- Closes the front end of a sheet steel box that holds batteries outdoors on a tracked chassis.
- Datum: the middle of the box floor's upper face, at the box's front end.
- The wall is welded into a bent tray, flush with its end. The tray is 602.2 mm wide inside, with 2 mm radii in its lower corners and in the upper ones, under its rims.
- The tray's side rims turn inward to 273 mm either side of the middle. They lie from 207.3 to 209.2 mm above the datum.
- A foam seal, 9 mm wide, runs round the whole rim on one level. At the front it lies from 21 to 30 mm behind the box's end.
- Room: the battery holder starts 8.1 mm behind the box's end.
- No load but handling and the seal's pressure. Rain, mud and splashed water.
- Needed: 100 a year.

The seal needs a level seat at the front too, so the wall gets a rim of its own. I cut it by laser from 1.9 mm DC01 and bend a 30 mm lip inward at the top. The lip's upper face is 209.2 mm above the floor, level with the tray's rims, and it reaches the seal's inner edge.

The lip is 545 mm wide and goes between the side rims with 0.5 mm at each end. Beside it the wall stops at 207.3 mm, under those rims. Small reliefs, 1.9 mm wide, let the lip bend without tearing the sheet, and the corner welds close them.

The face is 602.2 mm wide, the tray's inside width, so its edges lie against the sides for welding. All four corners have the tray's 2 mm radius. The wall has no holes, but its joint with the tray must keep water out, so it is welded all round. That includes the 0.5 mm gaps at the lip's ends: they begin outside the seal and open into the box. They are welded shut over the lip's full 30 mm, and ground flush so that the seal lies level.

CAD program (build123d, mm):

```python
"""Front wall. The origin is the brief's datum; the outer face lies on z = 0, y points up and z into the box."""

from build123d import *

SHEET = 1.9
LID_T = 2.66
TUBE = 50.8
TREAD_R = 185
PATH_R = 148
AXLE_Z = TREAD_R
WHEEL_D = 140
AXLE_D = 34.925
ROAD_Z = AXLE_Z - PATH_R + WHEEL_D / 2
BEAM_LOW = ROAD_Z + AXLE_D / 2
DECK_Z = BEAM_LOW + TUBE
BOX_W = 606
LID_TOP = 393
LIP = 30
BEND_R = 2
GASKET_GAP = 4
BOX_H = LID_TOP - LID_T - GASKET_GAP - DECK_Z
FLOOR_Z = DECK_Z + SHEET
WALL_W, WALL_H = BOX_W - 2 * SHEET, BOX_H - SHEET
WALL_LIP_W = BOX_W - 2 * LIP - 1
PORT_Z, ISOLATOR_X, CONDUIT_X = 340, 255, 100
CHARGE_X, AERIAL_Z, GLAND_Z = 175, 362, 280
ISOLATOR_HOLE, FITTING_HOLE, CHARGE_HOLE, AERIAL_HOLE, GLAND_HOLE = 22.3, 32.4, 20.3, 6.7, 12.3
PORTS = [(ISOLATOR_X, ISOLATOR_HOLE), (CONDUIT_X, FITTING_HOLE), (-CONDUIT_X, FITTING_HOLE), (CHARGE_X, CHARGE_HOLE)]
REAR_HOLES = [(x, PORT_Z, d) for x, d in PORTS] + [(0, AERIAL_Z, AERIAL_HOLE), (0, GLAND_Z, GLAND_HOLE)]
VENT_SLOTS = 20
VENT_STEP = 12
VENT_W = 5
VENT_H = 24
INLET_Z = 208
CUT = Mode.SUBTRACT


def bent_strip(points, thickness, radius, plane, width):
    """Sheet bent along a line of points, which are those of its outer face; the metal lies to the left of it."""
    with BuildPart(mode=Mode.PRIVATE) as part:
        with BuildSketch(plane):
            with BuildLine():
                FilletPolyline(*points, radius=radius + thickness)
                offset(amount=thickness, side=Side.LEFT)
            make_face()
        extrude(amount=width / 2, both=True)
    add(part.part)


def vent_slots():
    with BuildSketch(mode=Mode.PRIVATE) as slots:
        with GridLocations(VENT_STEP, 0, VENT_SLOTS, 1):
            SlotOverall(VENT_H, VENT_W, rotation=90)
    return slots.sketch


def wall_face(rear):
    with BuildSketch(mode=Mode.PRIVATE) as face:
        RectangleRounded(WALL_W, WALL_H - SHEET, BEND_R, align=(Align.CENTER, Align.MIN))
        with Locations((0, WALL_H - SHEET)):  # relieved beside the lip; the corner's weld closes this
            Rectangle(WALL_LIP_W + 2 * SHEET, 4 * BEND_R + 2 * SHEET, mode=CUT)
        if rear:
            for x, z, d in REAR_HOLES:
                with Locations((x, z - FLOOR_Z)):
                    Circle(d / 2, mode=CUT)
            add(Pos(0, INLET_Z - FLOOR_Z) * vent_slots(), mode=CUT)
    return face.sketch


rear = False

with BuildPart() as part:
    extrude(wall_face(rear), SHEET)
    bent_strip([(WALL_H - LIP / 2, 0), (WALL_H, 0), (WALL_H, LIP)], SHEET, BEND_R, Plane.YZ, WALL_LIP_W)

result = part.part
```
